Each wound stator tooth needs an insulating cap on both ends, the same part front and rear: 960,000 a year.

Datum: the end of the steel stack, z = 0, outward positive; x runs out along the tooth from the motor's axis. The tooth is 6.2 mm wide, but 4.6 mm, tip included, over its last 2 mm. Its tip begins at x = 25, its coil space runs from 26.2 to 33.7, and the yoke is cut back to 34.7 over those last 2 mm. On the full tooth the tip is 11.2 mm wide, and its back slopes at 20 degrees from x = 26.2 toward the bore. The cap must stay inside the tooth's 30 degree sector.

The coil, of 0.94 mm wire, stacks 4.7 mm high across the end. Its two ends must rise at x = 34.2, y = ±2.8, into a circuit board 1.6 mm thick whose underside lies at z = 7.2. The board has a 1.75 mm notch at x = 34.6 to be located by.

Insulating tape, 0.2 mm thick, lines the tooth's sides under the coil and runs 0.5 mm past each end of the stack, over the cap. Wire to steel needs 2.5 mm of creepage. The winding reaches 130 °C.

The cap must hold its shape under winding tension and at 130 °C, with walls under a millimetre, so I mould it in glass-filled PPS.

Two skirts, 1.9 mm long and 0.8 mm thick, reach down beside the narrowed steel. They lie flush with the full tooth, so that the tape lies flat over both, and lengthen the path from wire to metal. It runs under the tape from its edge at z = 0.5 to the full tooth at z = -2: 2.5 mm, just what is needed. The gap between them is 4.58 mm on 4.6 mm of steel, so the cap stays on by itself until it is wound over. A small lead-in starts it.

The saddle is 1.5 mm thick, with edges of 1 mm radius for the wire to bend round. Flanges at both ends rise 5 mm above it and hold the 4.7 mm coil.

At the outer flange a thicker pillar carries the board at 7.2 mm. Two grooves of 0.9 mm, slightly under the wire, hold the coil's ends in line with the board's holes. A 1.6 mm peg with a tapered tip enters the notch first.

CAD program (FreeCAD, mm):

```python
"""Tooth insulator. It caps one end of a tooth: a saddle for the wire between two flanges, skirts that grip the narrow sheets, and a pillar with a peg and two grooves."""

import math
import FreeCAD as App
import Part
from FreeCAD import Vector

STATOR_D = 76
TOOTH_W = 6.2
YOKE_X = 33.7
TIP_ROOT_X = 26.2
TIP_SLOPE = 20
SKIRT_T = 0.8
SKIRT_L = 1.9
SKIRT_GRIP = 0.02
SKIRT_LEAD_IN = 0.2
CAP_T, CAP_R, CAP_H, CAP_DRAFT, CAP_BORE, CAP_FLANGE_T, CAP_FLANGE_WS = 1.5, 1, 6.5, 0.6, 50.2, 1, (10, 17.6)
PILLAR_T, PILLAR_W, PILLAR_H, PEG_D, PEG_H = 1.8, 8.4, 7.2, 1.6, 2.9  # the pillar holds the coil's ends and carries the circuit board
NARROW_W = TOOTH_W - 2 * SKIRT_T
PEG_X = YOKE_X + PILLAR_T / 2
TAIL_X = 34.2
TAIL_Y = 2.8
TAIL_GROOVE = 0.9
RING_T = 1.6


def tan(degrees):
    return math.tan(math.radians(degrees))


def polygon(points):
    return Part.makePolygon(points + points[:1])


def rectangle(x, length, width):
    """The corners of a rectangle that starts at x and is centred on the x axis."""
    return [Vector(x, -width / 2, 0), Vector(x + length, -width / 2, 0), Vector(x + length, width / 2, 0), Vector(x, width / 2, 0)]


def drafted(points, amount, angle):
    """A convex counterclockwise outline extruded with its walls leaning in by angle."""
    inset = amount * tan(angle)
    top = []
    for i, point in enumerate(points):
        before = (point - points[i - 1]).normalize()
        after = (points(i + 1) if callable(points) else points[(i + 1) % len(points)]) - point
        after.normalize()
        top.append(point + (after - before) * (inset / before.cross(after).z) + Vector(0, 0, amount))
    return Part.makeLoft([polygon(points), polygon(top)], True, True)


def tip_underside(y):
    """The point of the tooth tip's sloping back that lies y from the tooth's middle."""
    return Vector(TIP_ROOT_X - (abs(y) - TOOTH_W / 2) * tan(TIP_SLOPE), y, 0)


inner, grip = CAP_FLANGE_WS[0] / 2, (NARROW_W - SKIRT_GRIP) / 2

# flanges
inner_flange = [Vector(0, -inner, 0), tip_underside(-inner), tip_underside(-TOOTH_W / 2), tip_underside(TOOTH_W / 2), tip_underside(inner), Vector(0, inner, 0)]
outer_flange = rectangle(YOKE_X, CAP_FLANGE_T, CAP_FLANGE_WS[1])
bore = Part.makeCone(CAP_BORE / 2, CAP_BORE / 2 + CAP_H * tan(CAP_DRAFT), CAP_H)
flanges = [drafted(inner_flange, CAP_H, CAP_DRAFT).cut(bore), drafted(outer_flange, CAP_H, CAP_DRAFT)]

# skirts
down = Vector(0, 0, -SKIRT_L)
skirt_bore = Part.makeCylinder(CAP_BORE / 2, SKIRT_L, down)
skirts = [Part.Face(polygon(inner_flange)).extrude(down).cut(skirt_bore), Part.Face(polygon(outer_flange)).extrude(down)]

# saddle
saddle = Part.makeBox(YOKE_X - TIP_ROOT_X + 0.6, TOOTH_W, SKIRT_L + CAP_T, Vector(TIP_ROOT_X - 0.3, -TOOTH_W / 2, -SKIRT_L))
saddle = saddle.makeFillet(CAP_R, [
    e for e in saddle.Edges
    if abs(e.CenterOfMass.z - CAP_T) < 0.01 and abs(abs(e.CenterOfMass.y) - TOOTH_W / 2) < 0.01
])
cap = saddle.multiFuse(flanges + skirts).removeSplitter()

jaw = [(grip, 0), (grip, 3 * SKIRT_LEAD_IN - SKIRT_L), (grip + SKIRT_LEAD_IN, -SKIRT_L)]
jaw_outline = [Vector(0, -y, z) for y, z in jaw] + [Vector(0, y, z) for y, z in jaw[::-1]]
cap = cap.cut(Part.Face(polygon(jaw_outline)).extrude(Vector(STATOR_D / 2, 0, 0)))

# pillar
pillar = drafted(rectangle(YOKE_X, PILLAR_T, PILLAR_W), PILLAR_H, CAP_DRAFT)
cap = cap.fuse(pillar).removeSplitter()

for y in (TAIL_Y, -TAIL_Y):
    r = TAIL_GROOVE / 2
    a, b = Vector(TAIL_X - 2, y - r, CAP_T), Vector(TAIL_X, y - r, CAP_T)
    c, d = Vector(TAIL_X, y + r, CAP_T), Vector(TAIL_X - 2, y + r, CAP_T)
    groove = Part.Wire([
        Part.LineSegment(a, b).toShape(),
        Part.Arc(b, Vector(TAIL_X + r, y, CAP_T), c).toShape(),
        Part.LineSegment(c, d).toShape(),
        Part.LineSegment(d, a).toShape(),
    ])
    cap = cap.cut(Part.Face(groove).extrude(Vector(0, 0, PILLAR_H)))

# peg
ring_seat = Part.makeCone(PEG_D / 2, PEG_D / 2 - 0.02, RING_T, Vector(PEG_X, 0, PILLAR_H))
peg_tip = Part.makeCone(PEG_D / 2 - 0.02, PEG_D / 4, PEG_H - RING_T, Vector(PEG_X, 0, PILLAR_H + RING_T))
cap = cap.multiFuse([ring_seat, peg_tip])

result = cap.removeSplitter()
Part.show(result)
```
